A prosthetic hand turns on its forearm about this hollow journal, which also carries the leads. Heights are from the wrist's lowest face.

- Turns in a bush of 18 mm bore, from 7.05 to 14.55 mm.
- A ratchet ring, 18 mm bore and 36 mm across, lies from 14 to 17.6 mm. Its underside is recessed, 24.4 mm across and up to 14.6 mm, to clear the end of the bush. The hand's neck starts at 19 mm, with a 17 mm pilot bore. Four M2 screws at 11 mm radius, at 45, 135, 235 and 305 degrees, clamp all three.
- A release ring with a hexagon hole, 16.2 mm across flats, lies from 5.5 to 7 mm and takes about 0.7 N m. An M16 x 0.75 nut clamps it from below.
- An electrical socket of 13 mm diameter is pressed in from below, up to 4.5 mm. Its four leads leave upward.
- Load: 3 kg held 130 mm above the bush.
- Yearly need: 1,500.

Held at 130 mm, 3 kg bends the wrist with 30 × 130 = 3,900 N mm. Even if all of it reached the threaded end, 15.1 mm across the thread's root and 13 mm inside, the stress would be 3,900/150 = 26 MPa. Aluminium 6061-T6 is ample, and it keeps the hand light.

Journal, thread and socket seat are turned in one chucking, so the bush, nut and socket share one axis. The journal is 17.95 mm, for 0.05 mm of play in its bush. Below it a milled hexagon, 16.1 mm across flats, times the release ring to the ratchet, and its shoulder at 7 mm gives the nut something to clamp against.

A 34.8 mm collar, 1.4 mm thick, lies between the ratchet ring and the neck. The four screws pass through it in 2.2 mm holes. A 16.95 mm pilot above centres the hand. The bore widens from 12 to 15 mm at the top.

The part in CadQuery (millimetres):

```python
"""Wrist spigot."""

import math
import cadquery as cq

RUN = 0.05
FLOAT = 0.1  # play of the hexagon in the release ring, across flats
EDGE = 0.2  # broken edge
LEAD = 0.3  # lead-in chamfer
M2, M25, M3 = 2, 2.5, 3
CLEAR = {M2: 2.2, M25: 2.7, M3: 3.2}
TOOTHED_TOP = 17.6
DOG_RING_HEXAGON = 16.2
SPIGOT_D, SPIGOT_Z, SPIGOT_HEXAGON_Z, SPIGOT_SHOULDER, SPIGOT_THREAD, SPIGOT_PITCH, SPIGOT_RELIEF = 18, 0.6, 5.8, 7, 16, 0.75, 1.2
SPIGOT_BORE, SPIGOT_TOP_BORE, SPIGOT_BORE_TOP, PILOT_D, PILOT_H = 12, 15, 13, 17, 0.8
COLLAR_D, NECK_Z = 34.8, 19
WRIST_SCREW_R = 11
SOCKET_D = 13
SOCKET_SEAT_TOP = 4.5
FLANGE_D = 47


def polar(radius, angle):
    return (radius * math.cos(math.radians(angle)), radius * math.sin(math.radians(angle)))


def section(*corners):
    """Half the section of a round piece, from corners (diameter, z) or (diameter, z, chamfer)."""
    spots, points = [cq.Vector(c[0] / 2, c[1]) for c in corners], []
    for k, (spot, corner) in enumerate(zip(spots, corners)):
        sides = (spots[k - 1], spots[(k + 1) % len(spots)])
        points += [spot + (side - spot).normalized() * corner[2] for side in sides] if len(corner) > 2 else [spot]
    return cq.Workplane("XZ").polyline([(p.x, p.y) for p in points]).close()


def six_sided(across):
    """The corners of a hexagon with a flat that faces +x."""
    return [polar(across / math.sqrt(3), a) for a in range(30, 390, 60)]


WRIST_SCREW_ANGLES = (45, 135, 235, 305)

neck, run_out, top = SPIGOT_THREAD - 1.4 * SPIGOT_PITCH, SPIGOT_HEXAGON_Z - SPIGOT_RELIEF, NECK_Z + PILOT_H

body = section(
    (SOCKET_D, SPIGOT_Z, LEAD),
    (SPIGOT_THREAD, SPIGOT_Z, 0.5),
    (SPIGOT_THREAD, run_out),
    (neck, run_out),
    (neck, SPIGOT_HEXAGON_Z),
    (SPIGOT_D - RUN, SPIGOT_HEXAGON_Z, LEAD),
    (SPIGOT_D - RUN, TOOTHED_TOP),
    (COLLAR_D, TOOTHED_TOP),
    (COLLAR_D, NECK_Z, LEAD),
    (PILOT_D - RUN, NECK_Z),
    (PILOT_D - RUN, top, EDGE),
    (SPIGOT_TOP_BORE, top, EDGE),
    (SPIGOT_TOP_BORE, SPIGOT_BORE_TOP),
    (SPIGOT_BORE, SPIGOT_BORE_TOP),
    (SPIGOT_BORE, SOCKET_SEAT_TOP),
    (SOCKET_D, SOCKET_SEAT_TOP),
).revolve(360, (0, 0, 0), (0, 1, 0))

# What is milled away round the hexagon
milled = (
    cq.Workplane("XY")
    .circle(FLANGE_D)
    .polyline(six_sided(DOG_RING_HEXAGON - FLOAT))
    .close()
    .extrude(SPIGOT_SHOULDER)
)

screw_holes = (
    cq.Workplane("XY")
    .pushPoints([polar(WRIST_SCREW_R, a) for a in WRIST_SCREW_ANGLES])
    .circle(CLEAR[M2] / 2)
    .extrude(top)
)

result = body.cut(milled).cut(screw_holes)
```
